A floor robot's base carries about 12 kN m of overturning moment at rest and 7840 N m of swivel torque. From the swivel axis at floor level (x forward, y left), a reducer's fixed face, 320 mm across, lands at z 285, with twelve M16 screws on a 250 circle, a 12 mm dowel at y −125 and an 8 mm grease outlet at y 145. A cable tube stands in its middle, 100 across for 8 mm below that face. A 50 mm stop pin at x −248 takes 31.6 kN at z 317; otherwise the turret sweeps all above z 295. Two cover plates close the back at x −465, with M6 screws at y −188, 55, 78 and 188, z 57 and 233, and twelve cables run from there to the tube. A gauge needs a 12 mm hole at x −325, z 272. Allow for M20 floor bolts, four M24 lifting eyes and a 1 m square floor plate. We need 300 a year.

The shape is a hollow pedestal on a wide foot with a cable box behind, so I sand cast it in ductile iron; machining it from solid would waste most of the block. The pedestal is 430 across with a 22 mm wall. At 12 kN m that wall sees only about 4 MPa, so it is stiff. The foot is 52 thick and hollowed from below. It touches the floor on four faced corners, with 3 mm of relief between, so it can't rock on its middle.

Eight M20 holes sit out at the corners, where the overturning moment pulls at most about 7 kN on a bolt. The reducer is centred by a 320 recess, and its dowel enters a slot that only clocks it. The stop pin has a 70 mm deep seat over a 40 mm hole, through which a bent pin is driven out. The grease outlet turns sideways to a plug in the pedestal's wall.

The model, in CadQuery:

```python
"""Base."""

import math
import cadquery as cq

STOCK = 3  # on cast faces that are machined
DRAFT = 1.5
LEAD_IN = 0.5
SLOT_PLAY, SLOT_ROOM = 0.02, 0.5  # of a dowel in its slot: across, and toward each end
DRILL_TIP = math.tan(math.radians(31))  # depth of a drill's point over its radius
ZERO_PIN = 12


def level(z, x=0, y=0):
    return cq.Workplane("XY", origin=(x, y, z))


def polar(radius, angle):
    return radius * math.cos(math.radians(angle)), radius * math.sin(math.radians(angle))


def mirrored(*points):
    """Each (x, y) with its twin at -y."""
    return [(x, side * y) for x, y in points for side in (1, -1)]


def grown(circles, by):
    return [(x, y, r + by) for x, y, r in circles]


def oblong(x0, x1, y0, y1, r):
    return [(x1 - r, y0 + r, r), (x1 - r, y1 - r, r), (x0 + r, y1 - r, r), (x0 + r, y0 + r, r)]


def belt(circles, on):
    """The outline of a belt laid anticlockwise round circles (x, y, r); it runs hollow round those with r < 0."""
    pairs = list(zip(circles, circles[1:] + circles[:1]))
    normals = [math.atan2(y1 - y0, x1 - x0) - math.acos((r0 - r1) / math.hypot(x1 - x0, y1 - y0)) for (x0, y0, r0), (x1, y1, r1) in pairs]

    def rim(c, a):
        return c[0] + c[2] * math.cos(a), c[1] + c[2] * math.sin(a)

    outline = on.moveTo(*rim(circles[0], normals[-1]))
    for (circle, following), came, goes in zip(pairs, normals[-1:] + normals, normals):
        turn = (goes - came) % math.tau if circle[2] > 0 else -((came - goes) % math.tau)
        outline = outline.threePointArc(rim(circle, came + turn / 2), rim(circle, goes)).lineTo(*rim(following, goes))
    return outline.close()


def slab(circles, on, thick, edge=0, draft=DRAFT):
    """A belt's outline raised from a workplane with draft, its far edge rounded."""
    solid = belt(circles, on).extrude(thick, taper=draft)
    return solid.faces(">Z").edges().fillet(edge) if edge else solid


def spun(points, origin=(0, 0, 0)):
    """A closed line through corners (r, z), or (r, z, radius) where they are rounded, revolved about the vertical through the origin."""
    at, marks = [cq.Vector(p[0], p[1], 0) for p in points], []
    for k, point in enumerate(points):
        if len(point) == 2:
            marks.append([at[k]])
            continue
        radius = point[2]
        back, on = (at[k - 1] - at[k]).normalized(), (at[(k + 1) % len(at)] - at[k]).normalized()
        half = back.getAngle(on) / 2
        leg = radius / math.tan(half)
        marks.append([at[k] + back * leg, at[k] + (back + on).normalized() * (radius * (1 / math.sin(half) - 1)), at[k] + on * leg])
    line = cq.Workplane("XZ", origin=origin).moveTo(at[0].x, at[0].y)
    for mark in marks[1:]:
        line = line.lineTo(mark[0].x, mark[0].y)
        if len(mark) > 1:
            line = line.threePointArc(mark[1], mark[2])
    return line.close().revolve(360, (0, 0, 0), (0, 1, 0))


def block(x0, x1, y0, y1, z0, z1):
    return level(z0, x0, y0).box(x1 - x0, y1 - y0, z1 - z0, centered=False)


# The swivel's reducer: its dowel and its grease way are each (radius, diameter)
SWIVEL_D = 320
SWIVEL_BOLTS = (250, 12)  # circle and count
SWIVEL_DOWEL = (125, 12)
SWIVEL_WAY = (145, 7)

PLATE_X, PLATE_LONG, PLATE_WIDE, PLATE_THICK = -25, 375, 345, 52  # its middle, half sizes and thickness
BULGE, BULGE_HALF = 28, 205  # the middle of each side stands out
STEP_R, STEP_FRONT, STEP_HALF, STEP_Z = 275, 335, 150, 112
PEDESTAL_R, PEDESTAL_Z = 215, 290
BASE_WALL = 22
BOX_X, BOX_HALF, BOX_Z = -465, 212, 250  # connector box, cast on behind
FOOT, RELIEF = 150, 3  # corner feet, and the gap between them
SWIVEL_Z = PEDESTAL_Z - 5  # the reducer's output face
PEDESTAL_ROOF = SWIVEL_Z - 30
UNDER_POCKETS = [(oblong(-440, 352, -178, 178, 25), 26), (oblong(-232, 182, -346, 346, 25), 26), (oblong(-436, -150, -172, 172, 25), 46),
                 ([(0, 0, 236), (STEP_FRONT - 48, 32 - STEP_HALF, 22), (STEP_FRONT - 48, STEP_HALF - 32, 22)], STEP_Z - BASE_WALL - 4)]  # outline and roof
CORNERS = [(a, b) for a in (1, -1) for b in (1, -1)]
STOP_R = 248
STOP_D = 50
ZERO_POST, ZERO_Z = oblong(-325, -290, -18, 18, 8), 272  # a post on the box, under the turret's rim; the height of the gauge's hole


def clip_rise(bore):
    """The middle of a P-clip's loop over its seat."""
    return bore / 2 + 2.5


def clip_reach(bore):
    """And from its screw."""
    return clip_rise(bore) + 6


def corner_spots(*insets):
    return [(PLATE_X + a * (PLATE_LONG - dx), b * (PLATE_WIDE - dy)) for a, b in CORNERS for dx, dy in insets]


PANEL_Z = (BOX_Z + 40) / 2
WINDOW_HIGH, MULLION = 72, (47, 86)  # half the box's height inside, and the post between socket panel and battery cover
PANEL_SPOTS, HATCH_SPOTS = mirrored((-188, 88), (MULLION[0] + 8, 88)), mirrored((MULLION[1] - 8, 88), (188, 88))
BOX_FLOOR, BOX_UNDER = PANEL_Z - WINDOW_HIGH, UNDER_POCKETS[2][1]
BASE_CLIP_AT, BASE_CLIP_BORES, BOND_AT = [(-300, -60), (-330, 0)], (50, 22), (-400, -101)  # power and signal bundles, and the base's earth


def plate_outline():
    """Four corner ears, and between them sides that stand out."""
    circles = []
    for turn, (a, b) in enumerate([(PLATE_LONG, PLATE_WIDE), (PLATE_WIDE, PLATE_LONG)] * 2):
        edge = [(a + 25, -BULGE_HALF - 48, -25), (a + BULGE - 20, -BULGE_HALF + 8, 20), (a + BULGE - 20, BULGE_HALF - 8, 20), (a + 25, BULGE_HALF + 48, -25), (a - 22, b - 22, 22)]
        c, s = polar(1, 90 * turn)
        circles += [(PLATE_X + x * c - y * s, x * s + y * c, r) for x, y, r in edge]
    return circles


def step_foot(edge):
    """Whether an edge lies where the step meets the top of the plate."""
    p = edge.positionAt(0.5)
    return abs(p.z - PLATE_THICK) < 0.01 and abs(p.y) < STEP_R + 5 and -STEP_R - 5 < p.x < STEP_FRONT + 5 and math.hypot(p.x, p.y) < 372


def base_skin():
    step = [(0, 0, STEP_R), (STEP_FRONT - 25, -STEP_HALF + 10, 25), (STEP_FRONT - 25, STEP_HALF - 10, 25)]
    box = [(BOX_X - 20, -BOX_HALF + 15, 15), (-200, -BOX_HALF + 50, 50), (-200, BOX_HALF - 50, 50), (BOX_X - 20, BOX_HALF - 15, 15)]
    feet = (
        level(0)
        .pushPoints(corner_spots((FOOT / 2, FOOT / 2)))
        .rect(FOOT + 3, FOOT + 3)
        .extrude(RELIEF + 1)
        .edges("|Z")
        .fillet(1.5)
        .intersect(slab(grown(plate_outline(), -2), level(-10), 20, draft=0))
    )
    return (
        slab(plate_outline(), level(RELIEF), PLATE_THICK - RELIEF, 7)
        .union(slab(step, level(PLATE_THICK - 1), STEP_Z - PLATE_THICK + 1, 12, draft=4))
        .union(spun([(0, STEP_Z - 1), (PEDESTAL_R + 44, STEP_Z - 1), (PEDESTAL_R + 4, STEP_Z + 1, 22), (PEDESTAL_R, PEDESTAL_Z + STOCK), (0, PEDESTAL_Z + STOCK)]))
        .edges()
        .filter(step_foot)
        .fillet(12)
        .union(slab(box, level(RELIEF), BOX_Z - RELIEF, 12))
        .cut(block(BOX_X - 60, BOX_X, -BOX_HALF - 20, BOX_HALF + 20, -10, BOX_Z + 10))
        .union(slab(ZERO_POST, level(BOX_Z - 1), ZERO_Z - BOX_Z + 16, 5))
        .union(feet)
    )


def base_room():
    inside = PEDESTAL_R - BASE_WALL
    room = spun([(0, -40), (STEP_R - BASE_WALL - 4, -40), (STEP_R - BASE_WALL - 6, STEP_Z - BASE_WALL - 2, 15), (inside + 3, STEP_Z - BASE_WALL, 25), (inside, PEDESTAL_ROOF + 1, 15), (160, PEDESTAL_ROOF + 1), (146, PEDESTAL_ROOF - STOCK),
                 (104, PEDESTAL_ROOF - STOCK), (98, PEDESTAL_ROOF + 1), (40, PEDESTAL_ROOF + 1), (40, PEDESTAL_Z + 40), (0, PEDESTAL_Z + 40)])
    for half, end in ((168, -220), (125, -100)):  # the box, and the harness's way on into the pedestal
        room = room.union(slab(oblong(-half, half, -WINDOW_HIGH, WINDOW_HIGH, 20), cq.Workplane("YZ", origin=(BOX_X - 1, 0, PANEL_Z)), end - BOX_X, draft=0))
    room = (
        room.cut(block(BOX_X - 2, BOX_X + 16, *MULLION, BOX_FLOOR - 1, BOX_Z))
        .cut(spun([(0, 0), (46, 0), (44, -82, 8), (0, -82)], (-STOP_R, 0, BOX_Z)))
        .union(level(BOX_Z - 90, -STOP_R).circle(20).extrude(120))  # a bent pin is driven out through the cored hole
    )
    for pocket, roof in UNDER_POCKETS:
        room = room.union(slab(pocket, level(-40), roof + 40, 8))
    return room


# Pedestal
pedestal_seat = spun([(0, STOCK + 1), (PEDESTAL_R + 3, STOCK + 1), (PEDESTAL_R + 3, 0), (SWIVEL_D / 2 + LEAD_IN, 0), (SWIVEL_D / 2, -LEAD_IN), (SWIVEL_D / 2, -5),
                      (50, -5), (50, -13), (45, -13), (45, -36), (0, -36)], (0, 0, PEDESTAL_Z))
pedestal_under = level(PEDESTAL_ROOF - STOCK - 1).circle(145).extrude(STOCK + 1)
pedestal_holes = level(PEDESTAL_ROOF - 0.5).polarArray(SWIVEL_BOLTS[0] / 2, 180 / SWIVEL_BOLTS[1], 360, SWIVEL_BOLTS[1]).circle(17.5 / 2).extrude(31)
pedestal_slot = (
    level(SWIVEL_Z - 16, 0, -SWIVEL_DOWEL[0])
    .slot2D(SWIVEL_DOWEL[1] + SLOT_PLAY + 2 * SLOT_ROOM, SWIVEL_DOWEL[1] + SLOT_PLAY, 90)
    .extrude(16.5)
)

# The reducer's grease way, on the left, led out to a plug in the rim
rim = PEDESTAL_R + 0.5
pedestal_drain = (
    level(SWIVEL_Z - 14)
    .polyline([(0, rim + 0.5), (5, rim + 0.5), (5, rim - 12), (4.5, rim - 12), (4.5, rim - 74), (0, rim - 74 - 4.5 * DRILL_TIP)])
    .close()
    .revolve(360, (0, 0, 0), (0, 1, 0))
)
way_r = SWIVEL_WAY[1] / 2
pedestal_way = spun([(0, 0.5), (way_r, 0.5), (way_r, -13), (0, -13 - way_r * DRILL_TIP)], (0, SWIVEL_WAY[0], SWIVEL_Z))
pedestal_vent = (
    cq.Workplane(cq.Plane(origin=(*polar(PEDESTAL_R + 3, -80), 170), xDir=(0, 0, 1), normal=(*polar(1, -80), 0)))
    .circle(6)
    .extrude(-(BASE_WALL + 4))
)

# Plate
floor_holes = level(-STOCK).pushPoints(corner_spots((100, 38), (38, 100))).circle(12).extrude(PLATE_THICK + STOCK + 0.5)
eye_holes = level(-STOCK).pushPoints(corner_spots((33, 33))).circle(12).extrude(PLATE_THICK + STOCK + 0.5)

# Connector box
m6 = spun([(0, 0.5), (3, 0.5), (3, -15), (2.5, -15), (2.5, -18), (0, -18 - 2.5 * DRILL_TIP)]).val()
panel_holes = (
    cq.Workplane(cq.Plane(origin=(BOX_X, 0, PANEL_Z), xDir=(0, 1, 0), normal=(-1, 0, 0)))
    .pushPoints(PANEL_SPOTS + HATCH_SPOTS)
    .eachpoint(lambda loc: m6.moved(loc), True)
)
box_floor_holes = (
    level(BOX_UNDER - 0.5)
    .pushPoints([(x, y - clip_reach(bore)) for (x, y), bore in zip(BASE_CLIP_AT, BASE_CLIP_BORES)] + [BOND_AT])
    .circle(3)
    .extrude(BOX_FLOOR - BOX_UNDER + 1)
)
stop_seat = level(BOX_Z - 70, -STOP_R).circle(STOP_D / 2).extrude(70 + STOCK + 1)
base_zero = cq.Workplane("YZ", origin=(-325.5, 0, ZERO_Z)).circle(ZERO_PIN / 2).extrude(35.5)

result = (
    base_skin()
    .cut(base_room())
    .cut(pedestal_seat)
    .cut(pedestal_under)
    .cut(floor_holes)
    .cut(eye_holes)
    .cut(pedestal_holes)
    .cut(pedestal_slot)
    .cut(pedestal_drain)
    .cut(pedestal_way)
    .cut(pedestal_vent)
    .cut(panel_holes)
    .cut(box_floor_holes)
    .cut(stop_seat)
    .cut(base_zero)
)
```
